Top deck of a heavy-lift multirotor's centre frame, carrying the avionics under a canopy. 60 a year. Datum: centre, x across, y aft, mm.
- Arm blocks every 60° from x: M5 at 286 and 343 out, ±16 and ±32 across; a key must reach (343, 0). Each pushes inward with 6.6 kN.
- M5 pillars: radius 235 at 30, 150, 210, 330°; (±30, 0); 318.5 out at mid-wall, but ±61 front and rear.
- Canopy gasket: outer edge 331 out at walls, 355 at arms. M4 posts 312 out: mid-wall front and rear, elsewhere 56 toward the side arms.
- M4 units: (±68, ±60), (±188, ±60), (±85, 186), (±171, 186), (±56, ±25), (±52, -222), (±42, 150), (±28, 74).
- M3 board: (±68, -82), (±68, -162).
- 12 mm battery keys: (±128, 100).
- Cables: (0, 74); 20 mm grommets (±46, 180), (±149, -166); signals (0, -56), (±92, -212).

The plate takes the arms' push in its own plane and gives every unit a thread. It is laser-cut from 4 mm 7075-T6, and the small holes are tapped in a jig, so no unit on the deck needs a nut beneath. The 6.6 kN from a block spreads over eight M5 screws. That is 0.82 kN each, or 41 MPa of bearing on 5 × 4 mm.

The outline is a hexagon with its corners cut off square to the arms. It reaches 333 mm at the walls and 357 mm at the arms, 2 mm beyond the gasket. The arms' set screws get 6.6 mm key holes, and the battery keys 13 mm holes.

Large rounded windows lie under the batteries, outside them and at the rear, between the screw rows. They save weight while a closed rim stays round the arm blocks. Two smaller windows at the front and a slot at y = -56 pass the signal leads.

The model, in FreeCAD:

```python
"""Upper plate."""

import math
import FreeCAD as App
import Part
from FreeCAD import Vector

ARMS = 6
UPPER_T = 4
SIDE, CORNER = 326, 350  # centre to the walls, and to the arm roots
UPPER_OVER = 7
SPACER_R = 235
POST = 15
ROOT_IN = 280
ROOT_FLANGE = 14
ROOT_BULKHEAD = 12
ROOT_SCREWS = [(x, y) for x in (ROOT_IN + ROOT_BULKHEAD / 2, CORNER - ROOT_FLANGE / 2) for y in (-32, -16, 16, 32)]
ROOT_LOCK = CORNER - ROOT_FLANGE / 2
CANOPY_SCREW_X = 56
CANOPY_SCREW_R = 312
NOSE_W = 108
NOSE_EAR = 13
BUS_TAB = (100, 32)
BATTERY = (92, 250, 118)
BATTERY_X = 128
STRAP_Y = (-60, 60)
STRAP_T = 2
STRAP_FOOT = 20
BATTERY_KEY, BATTERY_KEY_Y = 12, 100  # a boss under each pack enters the deck, so that a pack seats one way round only
CHARGER_Y = 186
CHARGER_SCREWS = (-43, 43)
CONTROLLER_FEET = [(x, y) for x in (-56, 56) for y in (-25, 25)]
HUB_Y = -122
HUB_SCREWS = [(x, y) for x in (-68, 68) for y in (-40, 40)]
RADIO_Y = -222
RADIO_SCREWS = (-52, 52)
CONTACTOR_Y, CONTACTOR_SCREWS = 150, (-42, 42)
POWER_WAY = 20
CLEAR = {3: 3.4, 4: 4.5, 5: 5.5, 6: 6.6}


def sin(degrees):
    return math.sin(math.radians(degrees))


def cos(degrees):
    return math.cos(math.radians(degrees))


def polar(r, degrees):
    return r * cos(degrees), r * sin(degrees)


def round_corners(solid, radius):
    """The solid with its upright edges rounded."""
    upright = [e for e in solid.Edges if e.BoundBox.ZLength > 1]
    return solid.makeFillet(radius, upright)


def hexagon(side, corner):
    """The frame's outline: a hexagon with its corners cut off square to the arms."""
    half = (side - corner * cos(30)) / sin(30)
    return [arm.multVec(Vector(corner, s * half, 0)) for arm in ARM for s in (-1, 1)]


ARM = [App.Rotation(Vector(0, 0, 1), 60 * k) for k in range(ARMS)]
WALL = [App.Rotation(Vector(0, 0, 1), 60 * k) for k in range(ARMS)]  # wall 0 is the front one, at -y; wall 3 the rear one
NOSE_SCREW_X = (NOSE_W + NOSE_EAR + 1) / 2
SPACERS = [*(Vector(*polar(SPACER_R, a), 0) for a in (30, 150, 210, 330)), Vector(-30, 0, 0), Vector(30, 0, 0)]
POSTS = [wall.multVec(Vector(x, POST / 2 - SIDE, 0)) for k, wall in enumerate(WALL) for x in ((0,) if k % 3 else (-NOSE_SCREW_X, NOSE_SCREW_X))]
FRAME_HOLES = [arm.multVec(Vector(x, y, 0)) for arm in ARM for x, y in ROOT_SCREWS] + SPACERS + POSTS
FEED_REACH = 26  # from an angled lug's bolt to its barrel
RISER = (46, 180)
DROPPER = (149, -166)
SIGNAL_Y = -56
RISERS, DROPPERS = ([Vector(s * x, y, 0) for s in (1, -1)] for x, y in (RISER, DROPPER))
STRAP_HOLES = [Vector(s * (BATTERY[0] / 2 + STRAP_T + STRAP_FOOT - 8), 0, 0) for s in (-1, 1)]
STRAPS = [Vector(s * BATTERY_X, y, 0) for s in (1, -1) for y in STRAP_Y]
CANOPY_POSTS = [wall.multVec(Vector((0, 1, -1)[k % 3] * CANOPY_SCREW_X, -CANOPY_SCREW_R, 0)) for k, wall in enumerate(WALL)]
SENSOR_Y, SENSOR_SCREWS = BUS_TAB[0] - FEED_REACH, (-28, 28)
CHARGERS = [Vector(s * BATTERY_X, CHARGER_Y, 0) for s in (1, -1)]
DECK_HOLES = CANOPY_POSTS + [Vector(x, y, 0) for x, y in CONTROLLER_FEET] + [strap + hole for strap in STRAPS for hole in STRAP_HOLES]
DECK_HOLES += [Vector(x, y, 0) for xs, y in ((RADIO_SCREWS, RADIO_Y), (CONTACTOR_SCREWS, CONTACTOR_Y), (SENSOR_SCREWS, SENSOR_Y)) for x in xs]
DECK_HOLES += [charger + Vector(x, 0, 0) for charger in CHARGERS for x in CHARGER_SCREWS]
HUB_HOLES = [Vector(x, HUB_Y + y, 0) for x, y in HUB_SCREWS]


def holes(places, d):
    return [Part.makeCylinder(d / 2, UPPER_T + 2, p + Vector(0, 0, -1)) for p in places]


def slots(places, length, width, radius):
    corner = Vector(-length / 2, -width / 2, -1)
    slot = round_corners(Part.makeBox(length, width, UPPER_T + 2, corner), radius)
    return [slot.translated(p) for p in places]


points = hexagon(SIDE + UPPER_OVER, CORNER + UPPER_OVER)
plate = Part.Face(Part.makePolygon(points + points[:1])).extrude(Vector(0, 0, UPPER_T))
plate = round_corners(plate, 6)

cuts = holes(FRAME_HOLES, CLEAR[5])
cuts += holes([arm.multVec(Vector(ROOT_LOCK, 0, 0)) for arm in ARM], 6.6)  # a key reaches the arms' lock screws here
cuts += holes([Vector(s * BATTERY_X, BATTERY_KEY_Y, 0) for s in (-1, 1)], BATTERY_KEY + 1)
cuts += holes(DECK_HOLES, 4)
cuts += holes(HUB_HOLES, 3)
cuts += holes([Vector(0, SENSOR_Y, 0)], 32)  # cable ways and windows
cuts += holes(RISERS + DROPPERS, POWER_WAY)
cuts += slots([Vector(0, SIGNAL_Y, 0)], 96, 26, 10)
cuts += slots([Vector(s * BATTERY_X, 0, 0) for s in (-1, 1)], 74, 160, 15)
cuts += slots([Vector(s * 232, 0, 0) for s in (-1, 1)], 54, 130, 15)
cuts += slots([Vector(0, 250, 0)], 150, 56, 15)
cuts += slots([Vector(s * 92, -212, 0) for s in (-1, 1)], 40, 34, 12)

result = plate.cut(cuts)
Part.show(result)
```
